Design the chassis of a robotic mower, 2,000 a year. Datum: ground under the rear axle; x forward, y left, z up; mm.

- Wheel drives: axis x 0, z 130; seats y ±158; 46 spigots with O-rings; four M5 on a 60 circle.
- Caster arms: 12 axles at x 250, z 130, shoulders y ±189.75. Their 65 N springs stand at x 212, y ±210, z 104; their tails stop at z 142.
- Height drum: 105.4 spigot through the floor at x 120; flange z 118; six screws on a 128 circle.
- Cutter guard, under the floor: 320 across at x 120, top up to z 96.5; its height ticks are read at an index on the right wall.
- Lock pin: 6 thick, x 120, z 160.8, knob at y −163.
- Grip: 140 long, x −162, z 135, pulled up with 150 N; 50 free for the hand.
- Lid: z 176, twelve 4.2 screws, 5 x 4 sponge cord.
- Inside: battery 93 x 148 x 65 at x 250; its clamp and an 86 x 250 board (x 7) at z 156; coil board at x 312, z 113; on the left, at x 126, a bay for a second pack.
- Three M12 cable glands.

Wet grass outside, IP44 inside.

Everything that must line up hangs on this part, so I make it one moulding instead of a tray with bolted brackets. Glass-filled polypropylene at 3.5 mm is light and stands wet grass. Side slides form the drive seats, arm tubes and spring channels.

Each arm axle sits in a tube between two upright webs, and ribs inside brace the wall behind it. The channel beside it holds the spring below and stops the arm's tail above.

Two fins carry the grip. Each takes 75 N at 40 mm from a root about 54 high and 4.4 thick: 3,000 / 2,140 = 1.4 MPa. The rear wall steps forward between them to leave 50 mm for the hand.

The cord lies in a groove 3 deep, so the lid squeezes it by a quarter. The O-ring seats of the drives open with a 20 degree lead-in. The axle and lock-pin bores are moulded small and drilled to size. Towers for board and clamp are cored from below to keep their walls even.

CAD program (CadQuery, mm):

```python
"""Tub."""

import math
import cadquery as cq

SIDES = (-1, 1)  # right, left
DRAFT = 1
RIB_DRAFT = 0.6
WALL_ROOT, RIB_ROOT = 1.5, 1  # radii in the inside corners of mouldings
BIG_PILOT = 3.3
BIG_BOSS = 9.6
SMALL_PILOT = 2.3
SMALL_BOSS = 6.6
AXLE_Z = 130
DRIVE_Y = 150
FLANGE_AT = 8
FLANGE_NOSE = 46
FLANGE_SCREW_R = 30
RING_BORE, RING_ROOM, RING_LEAD, RING_LEAD_ANGLE = FLANGE_NOSE + 3.3, 2.8, 1.5, 20  # the O-ring's seat in the tub, to ISO 3601-2
TUB_PLAN = [(-122, 112), (-84, 150), (275, 150), (330, 95)]
TUB_CORNER, TUB_WALL, FLOOR_Z, RIM_Z, RIM_W, RIM_H = 32, 3.5, 100, 176, 7, 6
FLOOR_TOP = FLOOR_Z + TUB_WALL
KEEL_X, KEEL, KEEL_Z, KEEL_CORNER, KEEL_ROUND, KEEL_RIBS, KEEL_RIB_PITCH = -72, (52, 200), 72, 22, 20, 6, 30
HAND_X, HAND_HALF = -101, 67  # the rear wall steps forward to here, to leave 50 for a hand ahead of the grip
GROOVE_FROM = -0.4
GROOVE_TO = 4.8
GROOVE_DEPTH = 3
GROOVE_ROOT = 0.8
EARS = [(x, s * y, s * way) for x, y, way in [(-133.5, 86, 180), (-60, 161.5, 90), (55, 161.5, 90), (165, 161.5, 90), (310, 131, 45), (341.5, 45, 0)] for s in SIDES]
LID_SCREWS, EAR_R = [ear[:2] for ear in EARS], 7.5
PACK = (93, 148, 65)
PACK_X = 250
SPARE_BAY = (126, 110)
TOWER_TOP, TOWER_D = 156, 11
CLAMP_SCREWS = [(PACK_X + dx, s * 90) for dx in (-16, 16) for s in SIDES]
BOARD_X = 7
BOARD_HOLES = [(x, y) for x in (-36, 36) for y in (-95, 0, 95)]
COIL_BOARD_AT = (312, 0, 113)
COIL_HOLES = [(0, -45), (0, 45)]
GLAND_HOLE = 12.3
WALL_GLANDS = {"right lift": (302.5, -122.5, 140, -45), "left lift": (302.5, 122.5, 140, 45), "grip": (TUB_PLAN[0][0], -86, 135, 180)}  # x, y at the rim; z; facing
GRIP_AT, GRIP_D, GRIP_HALF, FIN_T = (-162, 135), 22, 70, 4.4
FIN_Y = GRIP_HALF + FIN_T / 2 - 0.37
BLADE_X = 120
CUT_LOW = 25
CUT_HIGH = 70
THREAD_H = 3.5
THREAD_ROOT = 4.4
THREAD_CREST = 2
THREAD_FROM = 147
LEAD = CUT_HIGH - CUT_LOW
THREAD_FLANK = (THREAD_ROOT - THREAD_CREST) / 2 / THREAD_H
RIDGE_FROM = THREAD_FROM + THREAD_ROOT / 2 + THREAD_FLANK  # the middle of a ridge of the cutter's height thread where it starts, toward +x
DRUM_R = 52.7
DRUM_FLANGE = 118
DRUM_SCREW_R = 64
LOCK_D = 6
LOCK_END = 163
LOCK_TRAVEL = 5
LOCK_SEAT = 146.15
LOCK_Z = RIDGE_FROM + LEAD / 4  # on a ridge
LOCK_SPRING = dict(wire=0.8, outer=8.5, active_coils=7, free_length=26, fitted_length=18)
PIVOT_X = 250
PIVOT_Z = 130
PIVOT_D = 12
CASTER_Y = 210
CARRIER_W = 26
TAIL_L = 46
TAIL_LOW = -2
TAIL_HIGH = 12
SHELF_Z = 104
SHELF_LIP = 120
BUSH_FLANGE = 1
END_PLAY = 0.25
COLLAR_T = 6
JOURNAL_L, WEB_X = CARRIER_W + 2 * (BUSH_FLANGE + END_PLAY), 16
OUTRIGGER_Y = CASTER_Y - JOURNAL_L / 2 - COLLAR_T
ARM_SPRING = dict(wire=2, outer=16, active_coils=4, free_length=29, fitted_length=PIVOT_Z + TAIL_LOW - SHELF_Z - 0.1)


def tan(degrees):
    return math.tan(math.radians(degrees))


def polar(r, degrees):
    return r * math.cos(math.radians(degrees)), r * math.sin(math.radians(degrees))


def spots(points):
    return cq.Workplane().pushPoints(points)


def peg(at, d, root, tip, draft=DRAFT):
    """A round boss or hole at each point of a workplane: d across at z = root, and drafted toward z = tip."""
    height, foot, way = abs(tip - root), cq.Vector(0, 0, root), cq.Vector(0, 0, 1 if tip > root else -1)
    if draft:
        shape = cq.Solid.makeCone(d / 2, d / 2 - height * tan(draft), height, foot, way)
    else:
        shape = cq.Solid.makeCylinder(d / 2, height, foot, way)
    return at.eachpoint(lambda place: shape.moved(place), True)


def bore(at, d, mouth, end, draft=0):
    return peg(at, d, mouth, end, draft)


def cored(at, d, mouth, end):
    """A moulded hole on a drafted pin, d across at half its depth."""
    return bore(at, d + abs(end - mouth) * tan(RIB_DRAFT), mouth, end, RIB_DRAFT)


def inside_corners(part, z, reach):
    """The edges that lie flat at height z, on the faces that pass the height reach."""
    return (
        part.faces()
        .filter(lambda f: f.BoundingBox().zmin < reach < f.BoundingBox().zmax)
        .edges()
        .filter(lambda e: all(abs(e.positionAt(t).z - z) < 0.01 for t in (0, 0.5, 1)))
    )


def across(side, x, y, z):
    """A workplane on the right or left whose z axis points outward."""
    return cq.Workplane(cq.Plane(origin=(x, side * y, z), xDir=(1, 0, 0), normal=(0, side, 0)))


def tub_outline(z, outset=0):
    """The tub's wall at its rim, seen from above."""
    points = [(x, -y) for x, y in TUB_PLAN] + TUB_PLAN[::-1]
    return cq.Workplane(origin=(0, 0, z)).polyline(points).close().offset2D(-TUB_CORNER).offset2D(TUB_CORNER + outset)


def rim():
    """The flange that tub and lid share, with an ear at each screw."""
    flange = tub_outline(RIM_Z, RIM_W).extrude(-RIM_H, taper=DRAFT)
    return flange.union(peg(spots(LID_SCREWS), 2 * EAR_R, RIM_Z, RIM_Z - RIM_H))


def rounded(width, height, radius):
    return cq.Sketch().rect(width, height).vertices().fillet(radius)


def keel(wall, bottom_radius):
    """The skid behind the axle; with wall, the room in it."""
    return (
        cq.Workplane(origin=(KEEL_X, 0, FLOOR_TOP + 4))
        .placeSketch(rounded(KEEL[0] - 2 * wall, KEEL[1] - 2 * wall, KEEL_CORNER - wall))
        .extrude(KEEL_Z + wall - FLOOR_TOP - 4, taper=DRAFT)
        .faces("<Z").edges().fillet(bottom_radius - wall)
    )


def hand_room(wall):
    return (
        cq.Workplane(origin=(HAND_X - 25, 0, RIM_Z - RIM_H + wall))
        .placeSketch(rounded(50 + 2 * wall, 2 * (HAND_HALF + wall), 6 + wall))
        .extrude(KEEL_Z - RIM_Z - wall, taper=-DRAFT)
    )


def tub_body(wall):
    """The tub with its keel, as a solid; with wall, the room in it."""
    body = (
        tub_outline(RIM_Z, -wall)
        .extrude(FLOOR_Z + wall - RIM_Z, taper=DRAFT)
        .faces("<Z").edges().fillet(6 - wall)
        .union(keel(wall, KEEL_ROUND))
    )
    if not wall:
        body = inside_corners(body, FLOOR_Z, FLOOR_Z - 2).fillet(WALL_ROOT)
    return body.cut(hand_room(wall))


def keel_ribs():
    return (
        cq.Workplane(origin=(KEEL_X, 0, FLOOR_Z))
        .rarray(1, KEEL_RIB_PITCH, 1, KEEL_RIBS)
        .rect(KEEL[0] + 4, 3)
        .extrude(KEEL_Z - FLOOR_Z, taper=RIB_DRAFT)
        .intersect(keel(0.5, KEEL_ROUND / 2))
    )


def wall_place(x, y, z, facing):
    """A workplane on the outside of the tub's drafted wall, whose z axis points outward."""
    place = (
        cq.Location((x, y, RIM_Z), (0, 0, 1), facing)
        * cq.Location((0, 0, 0), (0, 1, 0), 90 + DRAFT)
        * cq.Location((RIM_Z - z, 0, 0))
    )
    return cq.Workplane(cq.Plane(place))


def tower_spots():
    return [(BOARD_X + x, y) for x, y in BOARD_HOLES] + CLAMP_SCREWS


def outrigger():
    """On the left wall: the drive's seat, the webbed tube of the arm's axle, and the channel that holds the carrier's spring and stops its tail."""
    root, tip, t = TUB_PLAN[1][1] - 9, CASTER_Y + CARRIER_W / 2 - 2, 5
    back, front = PIVOT_X - TAIL_L - 5, PIVOT_X - 24
    seat = peg(across(1, 0, 0, AXLE_Z), FLANGE_NOSE + 9, root, DRIVE_Y + FLANGE_AT)
    screws = peg(across(1, 0, 0, AXLE_Z).polarArray(FLANGE_SCREW_R, 45, 360, 4), 12, root, DRIVE_Y + FLANGE_AT)
    tube = peg(across(1, PIVOT_X, 0, PIVOT_Z), PIVOT_D + 7.6, root, OUTRIGGER_Y, RIB_DRAFT)
    webs = (
        cq.Sketch()
        .rarray(2 * WEB_X, 1, 2, 1).rect(3.4, 44)
        .reset().rect(2 * WEB_X, 3.4)
        .clean()
        .reset().vertices(cq.selectors.BoxSelector((-WEB_X, -2, -1), (WEB_X, 2, 1))).fillet(RIB_ROOT)
    )
    webs = across(1, PIVOT_X, root, PIVOT_Z).placeSketch(webs).extrude(OUTRIGGER_Y - root - 2, taper=RIB_DRAFT)
    low, high = SHELF_Z + (CASTER_Y - ARM_SPRING["outer"] / 2 - root) * tan(RIB_DRAFT), PIVOT_Z + TAIL_HIGH - (CASTER_Y - root) * tan(RIB_DRAFT)
    channel = (
        cq.Sketch()
        .polygon([(front, SHELF_LIP), (front - t, SHELF_LIP), (front - t, low), (back, low), (back, high), (front, high), (front, high + t),
                  (back - t, high + t), (back - t, low - t), (front, low - t), (front, SHELF_LIP)])
        .vertices(
            cq.selectors.BoxSelector((back - 1, low - 1, -1), (front - 1, low + 1, 1))
            + cq.selectors.BoxSelector((back - 1, high - 1, -1), (back + 1, high + 1, 1))
        )
        .fillet(WALL_ROOT)
    )
    channel = cq.Workplane("XZ", origin=(0, root, 0)).placeSketch(channel).extrude(root - tip, taper=RIB_DRAFT)
    return seat.union(screws).union(tube).union(webs).union(channel)


def lock_boss():
    """On the right wall: the lock pin's guide, and under it the index at which the guard's ticks are read."""
    root, height = TUB_PLAN[1][1] - 4, LOCK_Z - FLOOR_Z - 8
    index = across(-1, BLADE_X, root, FLOOR_Z + 8).center(0, height / 2).rect(2.6, height).extrude(6, taper=4)
    return peg(across(-1, BLADE_X, 0, LOCK_Z), LOCK_D + 6.6, root, LOCK_END).union(index)


def lock_washer_at():
    return LOCK_SEAT - LOCK_SPRING["fitted_length"]


def handle_fin():
    """One of the two fins that carry the grip; it is drafted toward the rear."""
    root, (x, z) = TUB_PLAN[0][0], GRIP_AT
    r, u, top, low = GRIP_D / 2 + 2, root + 1.7 - x, 33, -21  # seen from the grip's axis
    upper, lower = [
        math.degrees(math.atan2(v, u) + s * math.acos(r / math.hypot(u, v))) for v, s in ((top, 1), (low, -1))
    ]  # where the straight edges touch the round end
    half = [(x + run, FIN_T / 2 - 0.4 + run * tan(RIB_DRAFT)) for run in (-20, 45)]
    wedge = cq.Workplane(origin=(0, 0, FLOOR_Z)).polyline(half + [(a, -b) for a, b in half[::-1]]).close().extrude(80)
    return (
        cq.Workplane("XZ", origin=(x, 0, z))
        .moveTo(*polar(r, upper))
        .threePointArc((-r, 0), polar(r, lower))
        .lineTo(u, low)
        .lineTo(u + 1, low)
        .lineTo(u + 1, top)
        .lineTo(u, top)
        .close()
        .extrude(FIN_T, both=True)
        .intersect(wedge)
    )


def is_root(edge):
    """Whether an upright edge is where a fin or a web meets the tub's wall."""
    if edge.Length() < 40 or abs(edge.tangentAt(0.5).z) < 0.9:
        return False
    x, y, _ = edge.positionAt(0.5).toTuple()
    of_fin = abs(abs(y) - FIN_Y) < FIN_T / 2 + 0.5
    of_web = abs(abs(x - PIVOT_X) - WEB_X) < 2 and abs(y) < TUB_PLAN[1][1] + 1
    return of_fin or of_web


drilled = True

tub = tub_body(0).union(rim())
tub = inside_corners(tub, RIM_Z - RIM_H, RIM_Z - RIM_H - 2).fillet(WALL_ROOT)
tub = tub.union(peg(spots(LID_SCREWS), BIG_BOSS, RIM_Z - RIM_H, RIM_Z - 17))
left_outrigger = outrigger()
tub = tub.union(left_outrigger).union(left_outrigger.mirror("XZ")).union(lock_boss()).union(keel_ribs())
for s in SIDES:
    tub = tub.union(handle_fin().translate((0, s * FIN_Y, 0)))
tub = tub.edges().filter(is_root).fillet(RIB_ROOT)  # of fins and webs
tub = tub.cut(tub_body(TUB_WALL))

# seal groove and lid screws
groove = tub_outline(RIM_Z, GROOVE_TO).extrude(-GROOVE_DEPTH).cut(tub_outline(RIM_Z, GROOVE_FROM).extrude(-GROOVE_DEPTH))
tub = tub.cut(groove)
tub = inside_corners(tub, RIM_Z - GROOVE_DEPTH, RIM_Z - 1).fillet(GROOVE_ROOT)
tub = tub.cut(cored(spots(LID_SCREWS), BIG_PILOT, RIM_Z, RIM_Z - 14.5))

# floor ribs, and the fences of the battery and of the bay for a second pack
fences = (
    cq.Workplane(origin=(0, 0, FLOOR_TOP))
    .pushPoints([(BLADE_X, -DRUM_SCREW_R - 34)])
    .rect(2.4, 62)
    .extrude(5, taper=DRAFT)
    .pushPoints([(PACK_X + s * (PACK[0] + 3.4) / 2, 0) for s in SIDES])
    .rect(2.4, PACK[1] + 30)
    .extrude(5, taper=DRAFT)
    .pushPoints([(PACK_X, s * (PACK[1] + 3.4) / 2) for s in SIDES])
    .rect(PACK[0] + 3.4, 2.4)
    .extrude(5, taper=DRAFT)
    .pushPoints([(SPARE_BAY[0] + s * (PACK[1] / 2 + 2), SPARE_BAY[1] + 14) for s in SIDES])
    .rect(2.4, PACK[2] / 2)
    .extrude(5, taper=DRAFT)
    .pushPoints([(33, 0)])
    .rect(2.4, 270)
    .extrude(5, taper=DRAFT)
)
tub = tub.union(fences)

# ribs that brace the walls behind the arms' axles, and two that stop the lock pin's washer
wall = TUB_PLAN[1][1] - TUB_WALL
braces = (
    cq.Workplane(origin=(0, 0, FLOOR_TOP - 1))
    .pushPoints([(x, (y + math.copysign(wall + 3, y)) / 2) for x, y in CLAMP_SCREWS])
    .rect(3, wall - abs(CLAMP_SCREWS[0][1]) - 1)
    .extrude(PIVOT_Z + 22 - FLOOR_TOP, taper=RIB_DRAFT)
)
stop = lock_washer_at() + LOCK_TRAVEL - (LOCK_Z - 6 - FLOOR_TOP) * tan(RIB_DRAFT)
stops = (
    cq.Workplane(origin=(0, 0, FLOOR_TOP - 1))
    .pushPoints([(BLADE_X + s * 6.6, -(stop + wall + 1) / 2) for s in SIDES])
    .rect(3.2, wall + 1 - stop)
    .extrude(LOCK_Z + 7 - FLOOR_TOP, taper=RIB_DRAFT)
)
tub = tub.union(braces).union(stops)

# collar of the height drum
drum = spots([(BLADE_X, 0)])
drum_screws = cq.Workplane(origin=(BLADE_X, 0, 0)).polarArray(DRUM_SCREW_R, 30, 360, 6)
tub = (
    tub.union(peg(drum, 2 * DRUM_R + 8.8, FLOOR_TOP, DRUM_FLANGE))
    .union(peg(drum_screws, BIG_BOSS, FLOOR_TOP, DRUM_FLANGE))
    .cut(cored(drum_screws, BIG_PILOT, DRUM_FLANGE, FLOOR_TOP))
    .cut(bore(drum, 2 * DRUM_R + 0.6, DRUM_FLANGE, FLOOR_Z, RIB_DRAFT))
    .cut(bore(drum, 2 * DRUM_R + 5.6, DRUM_FLANGE, DRUM_FLANGE - 1.6))
)

# towers of board and battery clamp, cored from below
coil_screws = spots([(COIL_BOARD_AT[0] + x, y) for x, y in COIL_HOLES])
tub = (
    tub.union(peg(spots(tower_spots()), TOWER_D + 1, FLOOR_TOP, TOWER_TOP))
    .cut(bore(spots(tower_spots()), TOWER_D - 3.6, FLOOR_Z, TOWER_TOP - 15, DRAFT))
    .cut(cored(spots(tower_spots()[:len(BOARD_HOLES)]), SMALL_PILOT, TOWER_TOP, TOWER_TOP - 12))
    .cut(cored(spots(CLAMP_SCREWS), BIG_PILOT, TOWER_TOP, TOWER_TOP - 12.5))
    .union(peg(coil_screws, SMALL_BOSS + 0.4, FLOOR_TOP, COIL_BOARD_AT[2]))
    .cut(cored(coil_screws, SMALL_PILOT, COIL_BOARD_AT[2], FLOOR_TOP))
)
tub = inside_corners(tub, FLOOR_TOP, FLOOR_TOP + 4).fillet(RIB_ROOT)

# openings in the side walls
inside = TUB_PLAN[1][1] - 2 * TUB_WALL
seat = DRIVE_Y + FLANGE_AT
for s in SIDES:
    axle, pivot = across(s, 0, 0, AXLE_Z), across(s, PIVOT_X, 0, PIVOT_Z)
    tub = (
        tub.cut(bore(axle, FLANGE_NOSE + 0.5, seat, inside, RIB_DRAFT))
        .cut(bore(axle, RING_BORE, seat, seat - RING_LEAD - RING_ROOM))
        .cut(bore(axle, RING_BORE + 2 * RING_LEAD * tan(RING_LEAD_ANGLE), seat, seat - RING_LEAD, RING_LEAD_ANGLE))
        .cut(bore(axle.polarArray(FLANGE_SCREW_R, 45, 360, 4), 6, seat, seat - 9.5))
        .cut(bore(pivot, PIVOT_D if drilled else PIVOT_D - 0.5, OUTRIGGER_Y, inside, 0 if drilled else RIB_DRAFT))
        .cut(bore(pivot, PIVOT_D + 2.25, OUTRIGGER_Y, OUTRIGGER_Y - 2.2))
    )
lock = across(-1, BLADE_X, 0, LOCK_Z)
tub = tub.cut(bore(lock, LOCK_D + 0.1 if drilled else LOCK_D - 0.5, LOCK_END, inside, 0 if drilled else RIB_DRAFT))
tub = tub.cut(bore(lock, LOCK_D + 0.9, LOCK_END, LOCK_END - 1.5, 20))
if drilled:
    tub = tub.cut(bore(across(1, GRIP_AT[0], 0, GRIP_AT[1]), 6.6, FIN_Y + FIN_T, -FIN_Y - FIN_T))
    for spot in WALL_GLANDS.values():
        tub = tub.cut(bore(wall_place(*spot), GLAND_HOLE, 1, -TUB_WALL - 1))

result = tub
```
